A small gearmotor turns a crank that opens and locks a lid. This part steadies the outer end of its 6 mm shaft and stops the crank at both ends of a 200 degree stroke.

Datum: the shaft's axis, and along it the crank's motor-side face. The crank is 8 mm thick. Crank, link and pin fill the first 17 mm along the shaft, and the crank's end sweeps a radius of 30 mm, the link's eye 30.5 mm; the shaft ends at 26 mm. At either end of the stroke, the crank's flank should meet a stop 11.5 mm beside the axis and 12 mm above or below it. An upright steel bracket stands 17 mm from the axis on that side, with 4.5 mm holes at 22 mm along, 7 mm above and below the axis. With the lid shut, a lug hangs to 14 mm above the axis.

The stop sees 125 N (1.5 N m), and the shaft's end 220 N. The robot works indoors. Quantity: 2,000 a year.

Bearing and stop both depend on the same axis, so one L-shaped block does both, milled from 6061-T6 and anodised.

The long leg, 8 mm thick, stands from 18 to 26 mm along the shaft, 1 mm clear of the link's pin. An 8 mm bore takes a polymer sleeve for the shaft; 220 N on 6 x 8 mm is under 5 MPa.

The short leg lies against the bracket, beside the crank. Its face is 11.5 mm from the axis, and the block's height of 24 mm puts its ends 12 mm above and below, where the crank's flank lands. It is 5.5 mm thick, but the bracket backs it, so the 125 N only squeezes it. The top stays 2 mm below the lug.

Two M4 threads, 10 mm deep, enter the long leg from the bracket's side, one above and one below the level of the sleeve's bore. The inner corner has a 4.3 mm radius, left by the cutter.

CAD program (build123d, mm):

```python
"""Crank block. One leg bears the shaft's outer end. The crank meets the other when the lid is open, and again when it is locked.

The shaft's axis runs along y at x = 0, z = 12. The crank's motor-side face is at y = -36, and the shaft's end lies toward -y. The bracket is on +x, and z = 0 is the block's underside.
"""

import math
from build123d import *

MILL_R = 4.3
MOTOR_X = 176
MOTOR_Z = 602
CRANK_Y = -36
BEARER_Y, BEARER_T, BEARER_Z, BEARER_H, CRANK_STOP_X = -54, 8, 590, 24, 187.5
BEARER_BUSH, BEARER_PITCH, BEARER_THREAD = 8, 14, 10
BRACKET_X = 193
PITCH = {3: 0.5, 4: 0.7, 5: 0.8, 6: 1.0}


def tan(degrees):
    return math.tan(math.radians(degrees))


def across(y):
    """The x-z plane at y, facing -y."""
    return Plane.XZ.offset(-y)


def along(x):
    """The y-z plane at x."""
    return Plane.YZ.offset(x)


BEARER_SCREWS = [(BEARER_Y - BEARER_T / 2, MOTOR_Z + s * BEARER_PITCH / 2) for s in (-1, 1)]


def bore(plane, depth, *patterns):
    """Holes into the part being built, from the plane against its normal. A pattern is (diameter, places); a thread has its major diameter."""
    for diameter, places in patterns:
        for place in places:
            add(Solid.make_cylinder(diameter / 2, depth, Plane(plane.from_local_coords(tuple(place)), z_dir=-plane.z_dir)), mode=Mode.SUBTRACT)


def drilled(plane, diameter, depth, places):
    """Blind holes that end in the drill's point."""
    for place in places:
        start = Plane(plane.from_local_coords(tuple(place)), z_dir=-plane.z_dir)
        add(Solid.make_cylinder(diameter / 2, depth, start), mode=Mode.SUBTRACT)
        add(Solid.make_cone(diameter / 2, 0, diameter / 2 * tan(31), start.offset(depth)), mode=Mode.SUBTRACT)


def tapped(plane, size, depth, places):
    """Blind threads, with the core hole that runs on under them."""
    pitch = PITCH[size]
    drilled(plane, size - pitch, depth + 2 * pitch, places)
    bore(plane, depth, (size, places))


def crank_block_outline(corner=MILL_R):
    """About the motor's axis, which is y."""
    back, stop, nose, front = BRACKET_X - MOTOR_X, CRANK_STOP_X - MOTOR_X, -BEARER_BUSH, BEARER_Y - BEARER_T
    with BuildSketch() as outline:
        Polygon((nose, front), (back, front), (back, CRANK_Y), (stop, CRANK_Y), (stop, BEARER_Y), (nose, BEARER_Y), align=None)
        fillet(outline.vertices().group_by(Axis.X)[0], 2)
        fillet(outline.vertices().sort_by_distance((stop, BEARER_Y))[0], corner)
    return outline.sketch


with BuildPart() as block:
    extrude(crank_block_outline(), BEARER_H)
    bore(across(BEARER_Y - BEARER_T), BEARER_T, (BEARER_BUSH, [(0, MOTOR_Z - BEARER_Z)]))
    chamfer(block.edges().filter_by(GeomType.CIRCLE).group_by(Axis.Y)[0], 0.4)
    tapped(along(BRACKET_X - MOTOR_X), 4, BEARER_THREAD, [(y, z - BEARER_Z) for y, z in BEARER_SCREWS])

result = block.part
```
